Four M3 screws hold the robot's nylon head to its first link. They pass through metal spacers, 5 mm across, that stand in 5.3 mm holes in the nylon floor and end flush with it. The screw heads are only 5.7 mm across, so on their own they would hardly catch the nylon. Design what goes between heads and floor.

Measured from the centre of the floor: screws on a 16 mm square, and a slot 16.4 × 8.8 mm that must stay open for a cable. The recess round the floor is 29 × 29.6 mm with 3 mm corners. A blocked joint can load the head with 3 N m, about 94 N on each of two screws. Ten are needed a year, so stock already in the workshop is preferred.

Without this piece each head would overlap the nylon by 0.2 mm all round. One common plate is simpler than four washers, and it bridges from spacer to floor at all four screws.

It is laser-cut from 1.5 mm aluminium 5052, a common stock sheet, with no bends, and tumbled to take off the burr. At 25 mm square with 3 mm corners it lies at least 2 mm from the recess walls and bears on about 390 mm² of nylon. A blocked joint tilts the head, so the 190 N of the two pulled screws comes on their half of that, about 195 mm², which is still only 1 MPa.

The 3.4 mm screw holes keep 2.8 mm of metal to the edge. The cable slot is the full 16.4 × 8.8 mm, and 2.2 mm remains between it and each hole.

CAD program (build123d, mm):

```python
"""Head plate."""

from build123d import *

BOLTS, M3_CLEAR = 16, 3.4
PILOT_HOLE = (16.4, 8.8, 2.2)
THIN = 1.5
HEAD_PLATE = (25, 25, 3)  # spreads the link screws' load over the head's nylon
BOLT_SPOTS = [(x * BOLTS / 2, y * BOLTS / 2) for x in (-1, 1) for y in (-1, 1)]


def link_face(bolt_d, window=PILOT_HOLE):
    """The holes of a link face."""
    with BuildSketch() as holes:
        RectangleRounded(*window)
        with Locations(BOLT_SPOTS):
            Circle(bolt_d / 2)
    return holes.sketch


def head_plate_outline():
    with BuildSketch() as outline:
        RectangleRounded(*HEAD_PLATE)
        add(link_face(M3_CLEAR), mode=Mode.SUBTRACT)
    return outline.sketch


with BuildPart() as plate:
    extrude(head_plate_outline(), amount=THIN)

result = plate.part
```
